On the back of a robot's base, a round signal connector has to be held over an opening in the cast cover, and the opening closed against coolant. The opening is 44 mm across; round its centre the cover has four M4 threads at the corners of a 56 × 60 mm upright rectangle; and the connector ends in an M20 × 1.5 thread, 8 mm long, behind a hexagon 25 mm across flats. A button guard begins 46 mm above the centre and another connector 61 mm to one side; people pull at the plugged-in cable, and 1,500 robots a year need one each.

The piece is flat, so it is laser-cut from sheet, with no tooling to pay for at 1,500 a year. The middle hole is cut at 18.5 mm and then tapped M20 × 1.5; the program draws it at the thread's full 20 mm, and a hole cut to that would leave nothing to tap. The edges are tumbled.

Thickness comes from the connector's thread. 4.76 mm gives three full turns at a pitch of 1.5 mm, enough to hold the connector without a nut behind the cover. A 1.5 mm sheet would give one turn.

Aluminium 5052 doesn't rust in coolant, and paint protects it further.

At 72 × 76 mm, the plate overlaps the 44 mm opening by at least 14 mm at the sides. That is room for a bead of sealant all round, with the four 4.5 mm screw holes outside the opening. Its top edge stays 8 mm below the button guard. The corners are rounded by 8 mm, so that they don't catch sleeves or cables.

The part in FreeCAD (millimetres):

```python
"""Signal plate."""

import FreeCAD as App
import Part
from FreeCAD import Vector


def grid(du, dv, centre=(0, 0)):
    return tuple((centre[0] + a * du, centre[1] + b * dv) for a, b in ((-1, -1), (1, -1), (1, 1), (-1, 1)))


CLEARANCE = {3: 3.4, 4: 4.5, 5: 5.5, 6: 6.6, 8: 9, 10: 11, 12: 13.5, 16: 18.5}
CENTRE = (0, 0)
THICK_SHEET = 4.76
SIGNAL_SIZE = (72, 76)
SIGNAL_SPOTS = grid(28, 30)
SIGNAL_HOLE = 20  # outer diameter of the M20 x 1.5 thread; the laser cuts 18.5


def plate(size, r, thickness, *holes):
    """A flat piece with groups of holes (diameter, spots)."""
    part = Part.makeBox(size[0], size[1], thickness, Vector(-size[0] / 2, -size[1] / 2, 0))
    part = part.makeFillet(r, [e for e in part.Edges if e.BoundBox.ZLength > thickness / 2])
    drills = [Part.makeCylinder(d / 2, thickness + 2, Vector(u, v, -1)) for d, spots in holes for u, v in spots]
    return part.cut(drills)


result = plate(SIGNAL_SIZE, 8, THICK_SHEET, (CLEARANCE[4], SIGNAL_SPOTS), (SIGNAL_HOLE, [CENTRE]))
Part.show(result)
```
